Name and pressure rating have to stay readable on a small air gripper, and this part carries them. It goes on one flat, anodised aluminium side of the housing, 38.1 mm long and 26.2 mm high, whose upright edges have 1.5 mm chamfers. Centre it there.

The text needs 28 x 14 mm. The part may stand out by no more than 1.5 mm, including whatever holds it. Behind that side lies a cylinder at 6.9 bar, with less than 3 mm of wall at the thinnest place, so the housing must not be pierced.

It carries no load, but gets wiped and handled, indoors, from -20 to 70 °C. We need 1,000 a year, and the text changes between batches.

Since the wall may not be drilled, the plate is held by an adhesive film, and the two together are 0.8 mm thick. It measures 31.75 x 16.5 mm, which holds the text with a margin and stays 1.7 mm inside the chamfered edges at each end, so no edge hangs over to be caught and peeled.

The corners have a 0.5 mm radius, which takes off the sharp points. I use 5052-H32 aluminium sheet, laser-cut. It expands with the housing, so the film is hardly sheared by heat, and it stands up to wiping. The plate is left blank, and each batch can be marked with its own text. Laser cutting needs no die for a shape this simple.

CAD program (build123d, mm):

```python
"""Nameplate."""

from build123d import *

INCH = 25.4
PLATE_L = 1.25 * INCH
PLATE_H = 16.5
PLATE_T = 0.8
PLATE_R = 0.5

with BuildPart() as plate:
    with BuildSketch():
        RectangleRounded(PLATE_L, PLATE_H, PLATE_R)
    extrude(amount=PLATE_T)

result = plate.part
```
